This sheet, stacked 63 mm long, is the iron core of a servo motor's stator. We need about 1,512,000 a year.

The stack sits tight in an aluminium housing bored to 76 mm and passes 9 N m into it. A 1.5 mm pin at radius 37 mm is the stop if the fit loosens when hot; its sprung end is up to 1.8 mm across. Inside turns an eight-pole magnet rotor, 42.4 mm across, at up to 4500 rpm.

There are twelve coils, one round each tooth. Each coil side holds 20.8 mm² of wire, measured over its enamel, and can fill at most 60% of its room. The winding needle runs between neighbouring coils and needs 1.8 mm clear, also through the slot's mouth, where paper 0.2 mm thick lines both edges. The same paper lines the rest of the slot, and a wedge behind the mouth takes another 0.7 mm² from each coil side's room.

Eight poles at 4500 rpm make 300 Hz in the iron, so the core must be thin sheet. I take 0.5 mm M400-50A; thinner sheet would lose less but needs more strokes for each core. At this number a progressive die is the obvious way, and varnish on the strip bonds the stack without welds that would short the sheets.

The bore is 43.5 mm, which leaves 0.55 mm to the rotor. Teeth are 6 mm wide. Each tooth's flux splits both ways, so the ring behind needs at least 3 mm; it has 3.3 mm at its thinnest, between two teeth. The slots between leave about 35 mm² for each coil side beside the needle's lane, so the wire fills 60%.

The mouth is 2.2 mm: needle plus two papers. The outside is 76.1 mm, for a shrink fit. The pin's 2 mm notch lies behind a tooth, where 3.7 mm of iron remains to the nearest slot; behind a slot it would leave 1.2 mm.

The part in CadQuery (millimetres):

```python
"""Stator lamination."""

import math
import cadquery as cq

LEAD_IN = 0.5
STATOR_PIN_R = 37
NOTCH_W = 2
TEETH = 12
STATOR_OD, STATOR_FIT, STATOR_BORE = 76, 0.1, 43.5
SHEET = 0.5
TOOTH_W, SHOE_BACK, SLOT_BACK, SLOT_MOUTH, SLOT_R = 6, 22.8, 33.6, 2.2, 0.5  # along and across a tooth


def stator_slot():
    """The room for two coil sides, about the x axis between two teeth."""
    half = math.radians(180 / TEETH)
    shoe, back = (
        (
            x * math.cos(half) + TOOTH_W / 2 * math.sin(half),
            x * math.sin(half) - TOOTH_W / 2 * math.cos(half),
        )
        for x in (SHOE_BACK, SLOT_BACK)
    )
    front, apex = (x / math.cos(half) for x in (SHOE_BACK, SLOT_BACK))
    return (
        cq.Workplane("XY")
        .polyline([(front, 0), (shoe[0], -shoe[1]), (back[0], -back[1]), (apex, 0), back, shoe])
        .close()
        .extrude(SHEET)
        .edges("|Z")
        .filter(lambda e: abs(e.Center().y) > 1)
        .fillet(SLOT_R)
    )


def stator_notch():
    end = STATOR_OD / 2 + LEAD_IN
    return (
        cq.Workplane("XY")
        .moveTo(end, -NOTCH_W / 2)
        .lineTo(end, NOTCH_W / 2)
        .lineTo(STATOR_PIN_R, NOTCH_W / 2)
        .threePointArc((STATOR_PIN_R - NOTCH_W / 2, 0), (STATOR_PIN_R, -NOTCH_W / 2))
        .close()
        .extrude(SHEET)
    )


mouth = cq.Workplane("XY").center(SHOE_BACK, 0).rect(TOOTH_W, SLOT_MOUTH).extrude(SHEET)
slot = stator_slot().union(mouth)

lamination = (
    cq.Workplane("XY")
    .circle((STATOR_OD + STATOR_FIT) / 2)
    .circle(STATOR_BORE / 2)
    .extrude(SHEET)
)
for i in range(TEETH):
    lamination = lamination.cut(slot.rotate((0, 0, 0), (0, 0, 1), (i + 0.5) * 360 / TEETH))
lamination = lamination.cut(stator_notch())

result = lamination
```
